On the 3 mm shaft of a small motor, this part fills the 7.8 mm between the front ball bearing and a retaining clip, and passes the bearings' light preload from one to the other. It turns with the shaft at 5,300 rpm. The bearing's inner ring is 4.3 mm across at its face, and the standing outer ring begins at 4.5 mm. The clip is 6 mm across. A fixed bore of 7.4 mm surrounds the part. It must slide on by hand after the rotor is in place, and 2,000 are needed a year.

The collar has to press on the inner ring without touching the outer one. Its bearing end is therefore a nose 4.2 mm across and 0.6 mm long, just inside the ring's 4.3 mm.

Behind the nose the body grows to 5 mm. That gives a 1 mm wall and a broad face for the clip, and leaves 1.2 mm to the fixed bore all round.

The bore is 3.02 mm, so it slides on a 3 mm shaft but stays nearly concentric at speed. The total length, 7.8 mm, sets how far the preload spring is squeezed, so it is the dimension to watch.

It is turned from free-cutting brass bar, complete with its bore, and tumbled to remove burrs.

The model, in build123d:

```python
"""Shaft collar. A loose sleeve between the front bearing and the rotor's clip; its length sets the preload."""

from build123d import *

SLIDE = 0.02
SHAFT_D = 3
COLLAR_D, COLLAR_L, NOSE_D, NOSE_H = 5, 7.8, 4.2, 0.6  # the nose bears on the bearing's inner ring
LOW = (Align.CENTER, Align.CENTER, Align.MIN)


def round_step(d, z0, z1, mode=Mode.ADD):
    """A turned diameter, or a bore, from z0 to z1."""
    with Locations((0, 0, z0)):
        Cylinder(d / 2, z1 - z0, align=LOW, mode=mode)


with BuildPart() as p:
    round_step(NOSE_D, 0, NOSE_H)
    round_step(COLLAR_D, NOSE_H, COLLAR_L)
    Hole((SHAFT_D + SLIDE) / 2)

result = p.part
```
